The base carries a small servo arm at a table's edge. Datum: pan axis at table level, x forward, z up.
- Pan servo: shaft on the axis, case from x 10.1 to −35.1, 24.7 wide, mounting faces at z 30.4 and 62.4. Screw holes at y ±10.25: x −29 on top, x −32.75 below.
- Four M3 screws on a 14 mm circle under the servo need a driver from below.
- A band slides down over servo and base from above. It seats at z 40, with 33.9 mm of inside width behind x −33 and its inner rear face at x −60.65. Two 2 mm screws hold it at x −49, z 50.
- Two 200 N bar clamps with 17 mm wide pads grip the rear edge.
- The shoulder link swings ±114.6°. Stay below z 21 where it sweeps.
- Tilting load 1.9 N·m, any way the arm points.
- A lead with an 8.7 × 3.2 mm plug enters from behind. It and the lead to the next servo plug into the pan servo from below, at x −13.8, y ±5.3.
- Foot at most 130 × 110 mm. Indoors. 1000 a year, revised yearly.

A yearly revision would scrap a mould each time, so this is a PLA filament print. It is bulky and lightly stressed, so three walls and sparse infill do.

The foot is 111 mm wide, 85 long and 17 high. That gives the clamps a long lever against tilting and leaves 4 mm below the sweep. It stands on six cross ribs 2.4 mm high. Four 5 mm holes allow bolting down instead of clamping.

A pedestal 72 mm high grips the servo's tail from above, below and both sides, and four screws fix it. The pedestal is 33.6 mm wide, so the band slides over it, and a ledge at z 40 stops the band.

A 20 mm cut-out under the axis, open at the front, lets a driver reach all four horn screws, whose heads reach 9.3 mm from the centre. The lead's duct is 11 × 7 mm, so the plug passes through it.

Printed on its rear face, the base needs no support in the foot's diamond holes or the servo pocket.

The model, in CadQuery:

```python
"""Base."""

import math
import cadquery as cq

PAN_Z = 46.4  # middle of servo 1
SERVO_NOSE = 10.1
SERVO_TAIL = 35.1
SERVO_W = 24.7
SERVO_DECK = 16
TOP_RIDGE = (10.4, 33, 14, 17.2)  # from, to, width, height
REAR_RIDGE = (16.5, 30, 18.3, 17.8)
MOUNT_PITCH = 20.5
MOUNT_TOP = 29
MOUNT_REAR = 32.75
SMALL_PILOT = 1.6
SMALL_CLEAR = 2.2
SMALL_POCKET = 4.2
SMALL_LENGTH = 8
SMALL_SEAT = 19.5  # a servo screw's head, from the servo's middle: 4.5 of thread in the case
FIT = 0.15  # a side, where the servo slides in
DECK_PLAY = 0.2  # behind a servo, whose horn side is screwed down first
LEAD_IN = 0.5
THROUGH = 120
BASE_REAR, FOOT_H, RIB_H, RIB_CORNER, FOOT_EDGE = -60.5, 17, 2.4, 0.6, 2
FOOT = [(7, 17.5), (25, 27.5, 2), (24.5, 34, 3), (-14.5, 55.5, 3), (-25.5, 55.5, 3), (-44, 40, 6), (BASE_REAR, 39)]
RIBS = [(21, 26), (9, 12), (-3.5, -0.5), (-26, -13.5), (-37, -34), (BASE_REAR, -57.5)]
BOLTS, BOLT_D, BOLT_POCKET, BOLT_FLOOR = [(16, 31.5), (-53, 31.5)], 5, 8.5, 9
DIAMOND_L, DIAMOND_W, DIAMOND_DX, DIAMOND_DY = 7.6, 4.8, 16.4, 4.5
DIAMOND_TIP = (-18.5, 50.5)
DIAMOND_ROWS = [(0, 1), (-0.5, 2), (-1, 3), (-1.5, 4), (-1, 3), (-1.5, 4), (-1, 3), (-0.5, 2)]  # first place and count, from the tip inward
ACCESS_D = 20  # for a driver, below the four M3 screws under the servo
PLUG_WINDOW = [(-5, 11, 3), (-19, 11, 3)]  # for the pan servo's plugs
LEDGE_Z, BASE_H = 40, 72
PLINTH = [(-20, 10, 2), (-23.5, 15.9), (-34, 17.5), (BASE_REAR, 17.5)]
PEDESTAL = [(-23.5, 15.5, 1), (-33, 16.8), (BASE_REAR, 16.8, 2)]
NOSE = [(-14.5, 4, 8), (-23.5, 14), (-30, 14)]
NOSE_SLOPE = [(-13, 68.5), (-23, BASE_H), (-13, BASE_H)]
WELL_X, WELL_D, WELL_FLARE = -43, 12.5, 5
DUCT_W, DUCT_Z = 11, (19, 26)  # takes the first lead with its plug
HOLDER_SCREW = (-49, 50)
HOLDER_HALF = 20
HOLDER_SEAT = 18.6


def both(half):
    """A symmetric outline from its half."""
    return [*half, *[(u, -v, *r) for u, v, *r in reversed(half)]]


def span(u, v):
    return [(u[0], v[0]), (u[1], v[0]), (u[1], v[1]), (u[0], v[1])]


def prism(corners, z, height):
    """An upright block through the corners, rounded where they have a radius."""
    block = cq.Workplane("XY", origin=(0, 0, z)).polyline([c[:2] for c in corners]).close().extrude(height)
    for u, v, *radius in corners:
        if radius:
            block = block.edges(cq.selectors.NearestToPointSelector((u, v, z + height / 2))).fillet(radius[0])
    return block


def bores(places, d, z, height):
    """Upright round holes."""
    return cq.Workplane("XY", origin=(0, 0, z)).pushPoints(places).circle(d / 2).extrude(height)


def copies(tool, places):
    shape = tool.val()
    return cq.Workplane("XY").pushPoints(places).eachpoint(lambda loc: shape.moved(loc))


TOP_MOUNTS = [(-MOUNT_TOP, -MOUNT_PITCH / 2), (-MOUNT_TOP, MOUNT_PITCH / 2)]
REAR_MOUNTS = [(-MOUNT_REAR, -MOUNT_PITCH / 2), (-MOUNT_REAR, MOUNT_PITCH / 2)]


def cut_servo_pocket(part, mouth):
    """The servo's room with grooves for its ridges, open along the way it slides in; a lead-in lies mouth behind the shaft."""
    half = SERVO_W / 2 + FIT
    part = part.cut(prism(span((-SERVO_TAIL - FIT, SERVO_NOSE), (-half, half)), PAN_Z - SERVO_DECK - DECK_PLAY, 2 * SERVO_DECK + DECK_PLAY))
    for (_, tail, width, height), way in ((TOP_RIDGE, 1), (REAR_RIDGE, -1)):
        groove = span((-tail - 2 * FIT, SERVO_NOSE), (-width / 2 - FIT, width / 2 + FIT))
        part = part.cut(prism(groove, PAN_Z, way * (height + 2 * FIT)))
    entry = cq.Plane(origin=(-mouth, 0, PAN_Z), xDir=(0, 1, 0), normal=(-1, 0, 0))
    flared = cq.Workplane(entry).rect(2 * (half + LEAD_IN), 2 * (SERVO_DECK + LEAD_IN)).extrude(2 * LEAD_IN, taper=45)
    return part.cut(flared)


def cut_servo_screws(part):
    """Clearance holes and head pockets for the small screws in the servo's tail."""
    for way, places in ((1, TOP_MOUNTS), (-1, REAR_MOUNTS)):
        part = part.cut(bores(places, SMALL_CLEAR, PAN_Z + way * SERVO_DECK, way * (SMALL_SEAT - SERVO_DECK)))
        part = part.cut(bores(places, SMALL_POCKET, PAN_Z + way * SMALL_SEAT, way * THROUGH / 4))
    return part


base = prism(both(FOOT), RIB_H, FOOT_H - RIB_H).faces(">Z").edges("not <X").fillet(FOOT_EDGE - 0.1)
holes = [(DIAMOND_TIP[0] + (first + k) * DIAMOND_DX, way * (DIAMOND_TIP[1] - row * DIAMOND_DY))
         for row, (first, count) in enumerate(DIAMOND_ROWS) for k in range(count) for way in (1, -1)]
diamond = prism([(DIAMOND_L / 2, 0), (0, DIAMOND_W / 2), (-DIAMOND_L / 2, 0), (0, -DIAMOND_W / 2)], 0, FOOT_H)
base = base.cut(copies(diamond, holes))

ribs = prism(both(FOOT), 0, RIB_H)
for (rear, _), (_, front) in zip(RIBS, RIBS[1:]):
    ribs = ribs.cut(prism(span((front, rear), (-THROUGH, THROUGH)), 0, RIB_H))
ribs = (
    ribs.edges("|Z")
    .filter(lambda e: any(abs(e.Center().x - x) < 1e-4 for rib in RIBS for x in rib) and e.Center().x > BASE_REAR + 0.1)
    .fillet(RIB_CORNER)
)
base = base.union(ribs)

# teardrops that print lying without support
r = BOLT_D / 2
t = r * math.sqrt(0.5)
bolt = cq.Workplane("XY").moveTo(t, t).threePointArc((-r, 0), (t, -t)).lineTo(2 * t, 0).close().extrude(FOOT_H)
base = (
    base.cut(copies(bolt, both(BOLTS)))
    .cut(bores(both(BOLTS), BOLT_POCKET, BOLT_FLOOR, FOOT_H))
    .cut(bores([(0, 0)], ACCESS_D, 0, FOOT_H))
    .cut(prism(both(PLUG_WINDOW), 0, FOOT_H))
)

# pedestal, with a ledge for the band (the holder) and a nose over the servo
base = (
    base.union(prism(both(PLINTH), FOOT_H, LEDGE_Z - FOOT_H))
    .cut(prism(span((PEDESTAL[0][0], 0), (-THROUGH, THROUGH)), PAN_Z - SERVO_DECK - DECK_PLAY, LEDGE_Z))
    .union(prism(both(PEDESTAL), LEDGE_Z, BASE_H - LEDGE_Z))
    .union(prism(both(NOSE), PAN_Z + SERVO_DECK, BASE_H - PAN_Z - SERVO_DECK))
    .cut(cq.Workplane("XZ").polyline(NOSE_SLOPE).close().extrude(HOLDER_HALF, both=True))
    .cut(bores([(WELL_X, 0)], WELL_D, DUCT_Z[0] + 1, BASE_H))
    .edges(cq.selectors.NearestToPointSelector((WELL_X, 0, BASE_H)))
    .fillet(WELL_FLARE)
)
base = base.cut(prism(span((BASE_REAR, 0), (-DUCT_W / 2, DUCT_W / 2)), DUCT_Z[0], DUCT_Z[1] - DUCT_Z[0]))
base = cut_servo_pocket(base, -PEDESTAL[0][0])
base = cut_servo_screws(base)
for way in (1, -1):
    pilot = (
        cq.Workplane("XZ", origin=(0, way * HOLDER_SEAT, 0))
        .moveTo(*HOLDER_SCREW)
        .circle(SMALL_PILOT / 2)
        .extrude(way * (SMALL_LENGTH + 2))
    )
    base = base.cut(pilot)

result = base
```
